A vehicle's steered wheel hangs from a crossed roller bearing under a fixed bridge plate. This part sits between the bearing and the plate, and lines them up. Heights count from the bearing's top face.

- Bearing: bore 90 mm. The fixed inner ring reaches out to 147 mm and has twelve M8 threads on a 112 mm circle, from 15°. The outer ring turns, and must stay at least 2 mm clear of the plate.
- Bridge plate: 12 mm thick, bored 90 mm. Countersunk M8 screws, 30 mm long, come down through it into the inner ring.
- A cable bundle rises through the middle and swings ±90° with the wheel; leave at least 70 mm free, with nothing to cut it.
- The joint carries the wheel's load, and about 150 N m of tilting when the tyre slips.
- 120 a year.

It is a ring of C45 steel, turned in two chuckings, with its screw holes drilled in a jig.

A 3 mm flange lies between inner ring and plate, and so lifts the plate clear of the turning ring. The flange is 134 mm across: wide enough to lie all round the screws on their 112 mm circle, and still inside the 147 mm inner ring. Twelve 9 mm holes let the screws through. After 12 mm of plate and 3 mm of flange, 15 mm of each screw is left in the bearing. The screws clamp the stack and carry the tilting.

Two pilots of 89.98 mm do the lining up. One drops 6 mm into the bearing, and the other fills the plate's 12 mm bore.

The 78 mm bore leaves a 6 mm wall. Its edges are chamfered, 2 mm below and 3 mm above, where the cables pass.

The model, in FreeCAD:

```python
"""Bearing spigot."""

from math import cos, radians, sin

import FreeCAD as App
import Part
from FreeCAD import Vector

FREE = {3: 3.4, 4: 4.5, 5: 5.5, 6: 6.6, 8: 9, 10: 11}  # ISO 273 clearance holes
UP = Vector(0, 0, 1)


def polar(radius, angle):
    return radius * cos(radians(angle)), radius * sin(radians(angle))


def bolt_circle(diameter, count, start=0):
    return [polar(diameter / 2, start + k * 360 / count) for k in range(count)]


def level(spots, z):
    return [Vector(x, y, z) for x, y in spots]


def chamfered(profile):
    """The points (radius, 0, z) of a turned profile, which is given as (diameter, z) or (diameter, z, chamfer)."""
    points, out = [Vector(p[0] / 2, 0, p[1]) for p in profile], []
    for k, (given, p) in enumerate(zip(profile, points)):
        neighbours = points[k - 1], points[(k + 1) % len(points)]
        out += [p + (q - p).normalize() * given[2] for q in neighbours] if len(given) > 2 else [p]
    return out


def turn(profile):
    """A profile revolved about z."""
    points = chamfered(profile)
    section = Part.Face(Part.makePolygon(points + points[:1]))
    return section.revolve(Vector(0, 0, 0), UP, 360)


RAIL_TOP = 263
GEAR_Z = 218
GEAR_T = 20
GEAR_RECESS = 3
SLEW_D = 90
SLEW_B = 25
SLEW_INNER_SCREWS = bolt_circle(112, 12, 15)
SLEW_Z = GEAR_Z + GEAR_T - GEAR_RECESS
SPIGOT_T, SPIGOT_D, SPIGOT_BORE = RAIL_TOP - SLEW_Z - SLEW_B, 134, 78
BRIDGE_T = 12
BEARING_SPIGOT = [(SPIGOT_BORE, -6, 2), (SLEW_D - 0.02, -6, 0.8), (SLEW_D - 0.02, 0), (SPIGOT_D, 0), (SPIGOT_D, SPIGOT_T), (SLEW_D - 0.02, SPIGOT_T),
                  (SLEW_D - 0.02, SPIGOT_T + BRIDGE_T, 0.8), (SPIGOT_BORE, SPIGOT_T + BRIDGE_T, 3)]
SPIGOT_HOLES = [Part.makeCylinder(FREE[8] / 2, SPIGOT_T, spot, UP) for spot in level(SLEW_INNER_SCREWS, 0)]

spigot = turn(BEARING_SPIGOT).cut(SPIGOT_HOLES)

result = spigot
Part.show(result)
```
